- Couples an air cylinder's rod to a thin sliding knife, and moves it both ways.
- Datum: the end of the rod with the cylinder drawn back, and the rod's axis. Distances run forward.
- Rod: 8 mm, with an M4 thread 8 mm deep in its end. It may turn.
- Knife: 0.5 mm thick, lying flat with its underside 5 mm below the axis. It has a slot from 6.4 to 9.6 mm forward, 9 mm wide.
- Under the knife is a well 1.6 mm deep.
- The rod's end passes through an opening 9 mm wide.
- Force 88 N, stroke 5 mm.
- 200 a year.

Since the rod may turn, anything that grips the knife at one angle would jam or let go. A round rim works at every angle. So the part is a flanged sleeve, turned from 303 bar and held on the rod by one M4 screw through its 4.5 mm bore.

The rim is 12 mm across. Its lowest point lies 6 mm under the axis, 1 mm below the knife's underside, with 0.6 mm left to the well's floor. It is 3 mm thick in the 3.2 mm slot, so only 0.2 mm of the stroke is lost.

At the knife's mid-thickness the rim's flat face is about 6.3 mm wide. The contact pressure is 88/(6.3 × 0.5) = 28 MPa, which soft stainless takes.

The hub is 8 mm across, like the rod, and clears the 9 mm opening. The total length of 9.5 mm puts the rim in the slot.

CAD program (build123d, mm):

```python
"""Blade pusher. z = 0 is the rim's front face, 9.5 mm forward of the rod's end; z runs back toward the rod."""

from build123d import *

CLEAR = {3: 3.4, 4: 4.5, 5: 5.5, 6: 6.6, 8: 9}  # ISO 273 medium
PUSHER_LONG = 9.5


def outline(plane, corners):
    """A polygon; a third number on a corner is its radius."""
    with BuildSketch(plane) as sketch:
        Polygon(*[c[:2] for c in corners], align=None)
        for u, v, *radius in corners:
            if radius:
                fillet(sketch.vertices().sort_by_distance((u, v, 0))[0], radius[0])
    return sketch.sketch


def turned(*corners):
    """Half section of a round piece, as (diameter, z)."""
    return outline(Plane.XZ, [(d / 2, *rest) for d, *rest in corners])


with BuildPart() as pusher:
    revolve(turned((CLEAR[4], 0), (11.4, 0), (12, 0.3), (12, 2.7), (11.4, 3), (8, 3), (8, PUSHER_LONG), (CLEAR[4], PUSHER_LONG)), Axis.Z)

result = pusher.part
```
